Two electronic units ride one above the other in the base of a delivery robot, each on one of these parts. The units are 144 mm wide and up to 106 deep, and weigh 0.45 and 1.05 kg. Their flanges take M3 screws from above on a 156 × 56 mm pattern about the unit's centre, and nobody can reach a loose nut underneath. Four M5 screws run down through both levels and through tubes of 9.5 mm outside diameter. From the unit's centre they stand at x = ±91 and y = 37 and −47. Only 8 mm is free under the lower one. Allow for jolts of 3 g at lift sills. 4,000 a year.

A jolt makes the heavier unit press with 1.05 × 9.81 × 3 = 31 N. Its screws stand only 13 mm in from the supporting tubes, so the sheet bends under 15.5 × 13 = 200 N mm. In 1.52 mm steel that is about 5 MPa, and a plain flat sheet needs no folded edges.

It is laser-cut from galvanised stock, 200 × 115 mm with 6 mm corners, and needs no further coating. That leaves 6 mm of steel between the M5 holes and the side edges.

Sheet this thin holds barely three turns of an M3 thread. The four unit holes are therefore 4.2 mm, for self-clinching nuts pressed in from below. The nuts stand 1.5 mm proud, well within the 8 mm there. The M5 holes are 5.5 mm clearance. One pattern serves both units, so there is one part to cut and stock.

CAD program (build123d, mm):

```python
"""Shelf."""

from build123d import *

SIDES = (1, -1)  # left, right


def grid(dx, dy, x=0, y=0):
    return [(x + i * dx / 2, y + j * dy / 2) for i in SIDES for j in SIDES]


CLEAR = {3: 3.4, 4: 4.5, 5: 5.5, 6: 6.6, 8: 9}  # ISO 273 medium
CLINCH_HOLE = {3: 4.2, 4: 5.4, 5: 6.4}
THIN = 1.52
SHELF = (200, 115)
SHELF_HOLES = grid(182, 84, y=-5)
UNIT_HOLES = grid(156, 56)


def holes(d, points):
    with BuildSketch() as pattern:
        with Locations(*points):
            Circle(d / 2)
    return pattern.sketch


with BuildPart() as shelf:
    with BuildSketch():
        RectangleRounded(*SHELF, 6)
        add(holes(CLEAR[5], SHELF_HOLES), mode=Mode.SUBTRACT)
        add(holes(CLINCH_HOLE[3], UNIT_HOLES), mode=Mode.SUBTRACT)
    extrude(amount=THIN)

result = shelf.part
```
